Please design the pinion on the motor of a steering servo. Datum: the motor's front face, z up.

The steel shaft is 2 mm with a knurl of 2.03 mm near its end, and its tip is at z 1.9. The pinion goes on by hand press, with an anvil under the shaft, and must never slip. It drives a hardened steel wheel of 52 teeth, module 0.3, shift −0.35, which lies at z 1.0 to 1.8 with its axis 9.6 mm away; the ratio is 13:3. At stall the shaft gives 18 mN·m, either way; unloaded it runs at 25,800 rpm.

With the pinion on, the motor is pushed up through a hole of 4.8 mm whose roof is at z 2.1. The housing is closed and greased. 3,000 a year.

Stall puts only 18 mN·m / 1.8 mm = 10 N on the teeth, so hardened steel isn't needed. Brass C360 cuts cleanly, runs well against the hard wheel, and is soft enough for the knurl to bite into its 2 mm bore. It is turned and hobbed.

The ratio asks for 12 teeth. Unshifted, they would be undercut; a shift of +0.35 avoids that and matches the wheel's −0.35, so the centres stay at 9.6 mm. It also leaves 0.53 mm of metal between the bore and the tooth roots. The tips measure 4.41 mm and pass the 4.8 mm hole.

At 1.7 mm long, the pinion sits flush with the shaft's tip, where a flat press tool stops by itself. That leaves 0.2 mm to the motor's face and 0.2 mm to the roof, and the teeth cover the wheel's whole face. A 0.3 mm countersink at the lower end starts it on the shaft.

The model, in build123d:

```python
"""Motor pinion. z = 0 is its lower end, 0.2 above the motor's front face."""

import math
from build123d import *

LEAD_IN = 0.3
MOTOR_PINION = (0.3, 12, 0.35)
BACKLASH = 0.015  # off each tooth
NOSE_D = 3.1
MOTOR_PINION_L = 1.7
PIN_BORE = 2
MOTOR_SHAFT = 2
UP = (Align.CENTER, Align.CENTER, Align.MIN)


def polar(r, degrees):
    return r * math.cos(math.radians(degrees)), r * math.sin(math.radians(degrees))


def turned(profile):
    """A solid of revolution about z from (radius, z) corners."""
    with BuildPart(mode=Mode.PRIVATE) as solid:
        with BuildSketch(Plane.XZ):
            Polygon(*profile, align=None)
        revolve(axis=Axis.Z)
    return solid.part


def lead_in(d, size=LEAD_IN, angle=90):
    """The countersunk mouth of a hole of diameter d that runs down from z = 0."""
    depth = size / math.tan(math.radians(angle / 2))
    return turned([(0, 0), (d / 2 + size, 0), (d / 2, -depth), (0, -depth)])


def tip_d(gear):
    module, teeth, shift = gear
    return module * (teeth + 2 + 2 * shift)


def root_d(gear):
    module, teeth, shift = gear
    return module * (teeth - 2.5 + 2 * shift)


def stub_d(gear):
    """The diameter of a pinion's turned-down end, or stub; the motor's pinion has none."""
    return round(tip_d(gear) - 2 * gear[0], 1)


def tooth_corners(gear, outside=None, root=None, thinning=BACKLASH):
    """One involute flank from root to tip, as (radius, degrees from the tooth's middle)."""
    module, teeth, shift = gear
    pressure = math.radians(20)
    base, top, foot = module * teeth / 2 * math.cos(pressure), (outside or tip_d(gear)) / 2, (root or root_d(gear)) / 2
    thick = module * (math.pi / 2 + 2 * shift * math.tan(pressure)) - thinning

    def half(r):
        roll = math.acos(min(base / r, 1))
        return math.degrees(thick / (module * teeth) + math.tan(pressure) - pressure - math.tan(roll) + roll)

    start = base if base > foot + 0.02 else foot
    radii = [foot] * (start > foot) + [start + (top - start) * k for k in (0, 0.15, 0.4, 0.7, 1)]
    return [(r, half(r)) for r in radii]


def toothed(gear):
    """The outline of a spur gear, with a tooth on +x."""
    flank, pitch = tooth_corners(gear), 360 / gear[1]
    (foot, wide), (top, narrow) = flank[0], flank[-1]
    with BuildSketch(mode=Mode.PRIVATE) as outline:
        with BuildLine():
            for at in (k * pitch for k in range(gear[1])):
                for side in (-1, 1):
                    points = [polar(r, at + side * half) for r, half in flank]
                    if len(points) > 5:
                        Line(points[0], points[1])
                    Spline(*points[-5:])
                ThreePointArc(polar(top, at - narrow), polar(top, at), polar(top, at + narrow))
                ThreePointArc(polar(foot, at + wide), polar(foot, at + pitch / 2), polar(foot, at + pitch - wide))
        make_face()
    return outline.sketch


def pinion(gear, length, stub, nose=0):
    """Over the first stub millimetres the tips are turned down; a nose at the other end has no teeth. The motor's pinion has neither."""
    with BuildPart() as part:
        extrude(toothed(gear), length - nose, dir=(0, 0, 1))
        if stub:
            neck = stub_d(gear) / 2
            add(turned([(neck - LEAD_IN, 0), (neck, LEAD_IN), (neck, stub), (tip_d(gear), stub), (tip_d(gear), 0)]), mode=Mode.SUBTRACT)
        if nose:
            Cylinder(NOSE_D / 2, length, align=UP)
        Hole(PIN_BORE / 2)
    return part.part


with BuildPart() as part:
    add(pinion(MOTOR_PINION, MOTOR_PINION_L, 0))
    add(lead_in(MOTOR_SHAFT), rotation=(180, 0, 0), mode=Mode.SUBTRACT)

result = part.part
```
